Inside the links of a robot arm, a joint's wiring meets the next harness in a plug and socket. That pair must not rattle or hang on its wires. Give it a support that serves all three places in the arm, 1,800 a year.

In every place two M3 posts, 10 mm high, stand 54 mm apart. Take the middle between their tops as zero. The plug pair is a block 30 × 26 × 10 mm. Its middle should lie 18 mm to one side of the line between the posts, with its long side pointing away from that line. It has no screw holes. An earth terminal goes under one of the two screws and must have metal contact with the link. Reckon with 20 N in any direction on the plug's middle when it is pushed together. The technician works through a hand-sized opening, and wires lie all around.

One flat piece can do this, so I leave out bends: DX51D sheet, 1.5 mm, laser-cut and tumbled to spare the wires. The zinc coat stops rust and still conducts to the earth terminal.

A bar 8 wide joins the two posts, with 3.4 holes 54 apart. From it a tongue 26 wide, as wide as the plug pair, reaches 33 mm out and ends level with the block. Two cable ties round tongue and block hold the pair; they need no holes and can be cut in a tight opening.

With 20 N at 18 mm, the bar beside the tongue bends at 10 N × 14 mm ÷ 3 mm³ = 47 MPa and twists at 180 N mm ÷ 5.3 mm³ = 34 MPa. Together that is about 75 MPa, low for this steel. The corners have a 1.5 radius.

The model, in OpenSCAD:

```openscad
// Harness bracket. A bar on two posts, with a tongue that the harness coupler is tied to

$fn = 96;

CLEAR = 3.4;  // M3
BRACKET = 1.5;
BRACKET_SPAN = 54;
BRACKET_BAR = 8;
COUPLER = [30, 26, 10];
COUPLER_SET = 18;
FILLET = 1.5;

eps = 0.01;

module bar() {
    hull()
        for (y = [-1, 1] * BRACKET_SPAN / 2)
            translate([0, y]) circle(d = BRACKET_BAR);
}

module tongue() {
    offset(r = FILLET) offset(delta = -FILLET)
        translate([0, -COUPLER[1] / 2])
            square([COUPLER_SET + COUPLER[0] / 2, COUPLER[1]]);
}

module outline() {
    // Round the inner corners where the tongue meets the bar
    offset(r = -FILLET) offset(delta = FILLET) {
        bar();
        tongue();
    }
}

module bracket() {
    difference() {
        linear_extrude(BRACKET) outline();
        for (y = [-1, 1] * BRACKET_SPAN / 2)
            translate([0, y, -eps])
                cylinder(d = CLEAR, h = BRACKET + 2 * eps);
    }
}

bracket();
```
